This fitting joins a drone's landing leg to its skid. There are four in each aircraft, 1,200 a year, and one design must suit all four corners.

- Skid: a straight 12 mm tube that passes through. It must be replaceable, and must not slide or turn in use.
- Leg: a tube of 16 outside and 14 inside. It ends 15 mm from the skid's axis, measured along the leg, and is fixed for good.
- The two axes meet at 77.3°, not square.
- Loads in a hard landing: about 250 N up from the ground, and up to 28 N m of bending brought in by the skid when the aircraft drifts. Both are estimates.
- Wet grass, soil and stones.
- Keep it light: it hangs at the end of a springy leg.

A skewed joint with two round arms would waste much bar and need awkward clamping. Investment casting gives the angle directly. I choose A356, heat-treated to T6, because the drifting landing loads the sleeve to an estimated 190 MPa. Yield is about 205 in that state and 95 as cast, so the treatment is essential and the margin is thin.

The sleeve is 16 across and 24 long, with a bore of 12.3 for the skid. Two small bosses across it give M3 set screws 2.85 mm of metal, where the plain wall has 1.85. The screws hold the skid and let it be changed.

The stem's neck is 15 across and ends in a shoulder that stops the leg. Beyond it a 13.7 plug, 18 long, goes into the leg with 0.15 mm of glue around it. A 10 mm hole, 20 deep, lightens the plug and evens out the casting's walls. Turned end for end, the same tee fits every corner.

CAD program (CadQuery, mm):

```python
"""Tee."""

import math
import cadquery as cq

GLUE_GAP = 0.15
LEAD_IN = 0.5
HOOP_D = 16
HOOP_WALL = 1
LEG = [(92, 0, 55, 160), (38, 28, 28, 320)]  # straight, twist, bend angle, bend radius
SKID_D = 12
TEE_D, TEE_L, TEE_BORE, TEE_NECK_D, TEE_SHOULDER, TEE_PLUG_L = 16, 24, SKID_D + 0.3, 15, 15, 18
TEE_PLUG_D, TEE_BOSS_D, TEE_BOSS_X = HOOP_D - 2 * (HOOP_WALL + GLUE_GAP), 6.5, 9
TEE_HOLLOW_D, TEE_HOLLOW_L = 10, 20

# The first bend stays in the XZ plane, so only the second one splays the leg
_, TWIST, BEND, _ = LEG[1]
LEG_SPLAY = math.degrees(math.asin(math.sin(math.radians(TWIST)) * math.sin(math.radians(BEND))))


def tee_casting():
    """Stem along z, on a sleeve that lies askew by the splay of the leg. It is heat treated to T6."""
    sleeve = (
        cq.Workplane("XY")
        .cylinder(TEE_L, TEE_D / 2)
        .edges("%CIRCLE")
        .chamfer(LEAD_IN)
        .rotate((0, 0, 0), (1, 0, 0), 90 - LEG_SPLAY)
    )
    neck = (
        cq.Workplane("XY")
        .circle(TEE_NECK_D / 2)
        .extrude(TEE_SHOULDER)
        .rotate((0, 0, 0), (0, 0, 1), 90)
    )
    plug = (
        cq.Workplane("XY")
        .circle(TEE_PLUG_D / 2)
        .extrude(TEE_SHOULDER + TEE_PLUG_L)
        .faces(">Z")
        .edges()
        .chamfer(LEAD_IN)
    )
    boss = cq.Workplane("YZ").circle(TEE_BOSS_D / 2).extrude(TEE_BOSS_X, both=True)
    return sleeve.union(neck).union(plug).union(boss)


casting = tee_casting()
sleeve_bore = (
    cq.Workplane("XY")
    .cylinder(2 * TEE_L, TEE_BORE / 2)
    .rotate((0, 0, 0), (1, 0, 0), 90 - LEG_SPLAY)
)
cross_bore = cq.Workplane("YZ").circle(1.5).extrude(TEE_BOSS_X, both=True)
hollow = (
    cq.Workplane("XY", origin=(0, 0, TEE_SHOULDER + TEE_PLUG_L))
    .circle(TEE_HOLLOW_D / 2)
    .extrude(-TEE_HOLLOW_L)
)

result = casting.cut(sleeve_bore).cut(cross_bore).cut(hollow)
```
